Two pins hang side by side under the belly plate of a walking robot and steady its pelvis in a parking rest, while a gantry carries the weight. Each must reach at least 45 mm below the plate, which is 3 mm thick and has a 3.4 mm hole for each pin, 18 mm apart; the plate is open from above until it is fitted. Expect only light sideways touches, about 10 N at the tip, in dry rooms. We need 240 a year.

This only has to stand straight and take a nudge, so it is a plain turned pin, 6 mm across and 55 mm long. That leaves 10 mm beyond the reach asked for and 12 mm of air between the two.

An M3 thread, 6 mm deep in the flat top, takes a screw through the plate. It leaves 1.5 mm of wall round the thread. A 10 N touch at the tip makes 0.55 N m there: about 28 MPa in the threaded section, which 7075 aluminium carries easily. The free end has a 1 mm chamfer to find its way into the rest. The pin is turned, drilled and tapped on the lathe, then anodised.

The model, in CadQuery:

```python
"""Rest pin."""

import cadquery as cq

PITCH = {2.5: 0.45, 3: 0.5, 4: 0.7, 5: 0.8, 6: 1, 8: 1.25, 10: 1.5}
BELLY_T = 3
REST_PIN = (6, 55)
REST_PIN_SCREWS = (3, 8)  # diameter, length


def tapped(d, depth):
    """A blind tapped hole's cutter, down from the origin: the thread, then the rest of its core hole."""
    thread = cq.Workplane("XY").circle(d / 2).extrude(-depth)
    core = cq.Workplane("XY").circle((d - PITCH[d]) / 2).extrude(-depth - 2 * PITCH[d])
    return thread.union(core)


def make_rest_pin():
    d, length = REST_PIN
    screw_d, screw_length = REST_PIN_SCREWS
    depth = screw_length - BELLY_T + 2 * PITCH[screw_d]
    return (
        cq.Workplane("XY")
        .circle(d / 2)
        .extrude(-length)
        .faces("<Z")
        .chamfer(1)
        .cut(tapped(screw_d, depth))
    )


result = make_rest_pin()
```
